- Closes the lower end of a spring can, takes the springs' thrust and guides the rod that passes through.
- Datum: the plane the springs press on; plus is outward.
- Tube: 160 mm outside, 152 mm inside, its end at +6 mm; welded to the cap.
- Outer spring: 148 mm outside, 98 mm inside. Inner spring: 90 mm outside, 58 mm inside; it must be kept central.
- Rod: 30 mm, in a plain bush 34 mm outside and 20 mm long.
- The rod's eye, 52 × 30 mm in section, comes as close as +11 mm.
- Thrust: up to 45 kN outward, at every stroke of the arm.
- The piston moves air in and out of the can.
- 800 a year.

Every working face is round about one axis, so I turn the cap from S355, which also welds well to the tube.

A hub 56 mm across stands 16 mm into the can. It centres the inner spring with 1 mm to spare all round and gives the 34 mm bore enough length for the bush. From a radius of 36 mm out to the rim, the spring plate is 18 mm thick. Its 151.6 mm spigot enters the tube by 6 mm and backs the seam, which is welded right through. On the tube's 1,960 mm² section, 45 kN is 23 MPa.

The rod's eye would strike a flat outer face, so I recess it 72 mm wide down to +9 mm. The eye's 60 mm diagonal fits, and 2 mm remains at the closest point.

A 4 mm vent lets the can breathe. It lies 47 mm from the axis, in the gap between the two springs, so neither covers it.

CAD program (FreeCAD, mm):

```python
"""Bottom cap. The brief's datum, the plane the springs press on, lies at z = 580; outward is +z."""

import FreeCAD as App
import Part
from FreeCAD import Vector

LEAD_IN = 0.5
ROD_BUSH = (30, 34, 20)
CAN = dict(d=160, end=586, spigot=151.6)
SPRING_SEAT, SPRING_PILOT = 580, 56
START, END = 564, 598
STEPS = [(SPRING_PILOT, SPRING_SEAT), (CAN["spigot"], CAN["end"]), (CAN["d"], END)]
BORES = [(ROD_BUSH[1], 589), (72, END)]
CAN_VENT = dict(d=4, depth=20, at=(0, 47))


def stepped(start, steps, inside=False):
    """The profile of turned steps, with a lead-in on each edge that stands out."""
    side, corners = (1 if inside else -1) * LEAD_IN, []
    for k, (d, end) in enumerate(steps):
        r, begin = d / 2, steps[k - 1][1] if k else start
        free = [not 0 <= n < len(steps) or (steps[n][0] - d) / 2 / side > 2 for n in (k - 1, k + 1)]
        corners += [(r + side, begin), (r, begin + LEAD_IN)] if free[0] else [(r, begin)]
        corners += [(r, end - LEAD_IN), (r + side, end)] if free[1] else [(r, end)]
    return corners


def turned(start, steps, bores):
    profile = stepped(start, steps) + stepped(start, bores, True)[::-1]
    points = [Vector(r, 0, z) for r, z in profile]
    face = Part.Face(Part.makePolygon(points + points[:1]))
    return face.revolve(Vector(0, 0, 0), Vector(0, 0, 1), 360)


cap = turned(START, STEPS, BORES)

# The vent runs out through the spring seat
x, y = CAN_VENT["at"]
vent = Part.makeCylinder(CAN_VENT["d"] / 2, CAN_VENT["depth"] + 1, Vector(x, y, END - CAN_VENT["depth"]))

result = cap.cut(vent)
Part.show(result)
```
